Design the edge of a steam steriliser's lid: the ring that carries the gasket. The vessel's rim is flat, with a 300 mm bore, and its face is the datum, lid shut. The silicone gasket is 10 mm high and is to be squeezed by 2. Its bead is 6 mm wide, on a mean diameter of 314; its foot is 12.6 mm wide and 2.5 high. It must stay in when the lid hangs, yet pull out by hand for cleaning. A 4 mm domed plate joins it, leak-tight, at 17 mm height, with its inner edge at 152 mm radius. A small tab is fixed to the outside between 9 and 13 mm. The lid lifts 15 mm, then swings away level; lowered, it must be unable to swing. A cover leaves 171 mm of radius. Inside are steam and water at up to 134 °C and 2.1 bar, three times that in test. We build 600 a year.

Gasket groove, spigot and weld edge must share one axis, so the ring is turned. 316L withstands steam and welds well.

The groove is a dovetail, 11 mm wide at the mouth and 13 at the floor. The gasket's 12.6 mm foot snaps behind its edges and can be pulled out by hand. It is 7 mm deep; with the ring 1 mm above the rim, the gasket is left 8 mm high, squeezed by the 2 asked. The groove opens to the lower face, where a tool reaches it and a cloth can too.

Inside the groove a spigot of 298 mm diameter reaches 6 mm into the bore, with 1 mm of play all round. A lowered lid therefore cannot swing. After 15 mm of lift the spigot is 9 mm clear.

The ring is 334 mm outside and 16 high above the spigot. Its straight outer face takes the tab, and its top takes the dome. The pressure test still has to show that it stays flat.

The model, in CadQuery:

```python
"""Lid ring. z = 0 is its lower face, at the groove's mouth: 1 mm above the vessel's rim, lid shut."""

import cadquery as cq

BORE_R = 150
LID_R = 167
RING_H = 16
SEAL_R = 157
GROOVE_W = 13
GROOVE_H = 7
LID_OUTSIDE = [(BORE_R - 2.5, -7), (BORE_R - 1, -5.5), (BORE_R - 1, 0), (LID_R - 0.5, 0), (LID_R, 0.5), (LID_R, RING_H - 2), (LID_R - 2, RING_H)]  # its spigot enters the bore, so a lowered lid cannot swing
LID_BORE = [(146, RING_H), (146, -7)]
LID_GROOVE = [(SEAL_R + s * half, z) for s, half, z in ((-1, 5.5, 0), (-1, GROOVE_W / 2, GROOVE_H), (1, GROOVE_W / 2, GROOVE_H), (1, 5.5, 0))]  # dovetail
profile = LID_OUTSIDE[:3] + LID_GROOVE + LID_OUTSIDE[3:] + LID_BORE

result = cq.Workplane("XZ").polyline(profile).close().revolve(360, (0, 0), (0, 1))
```
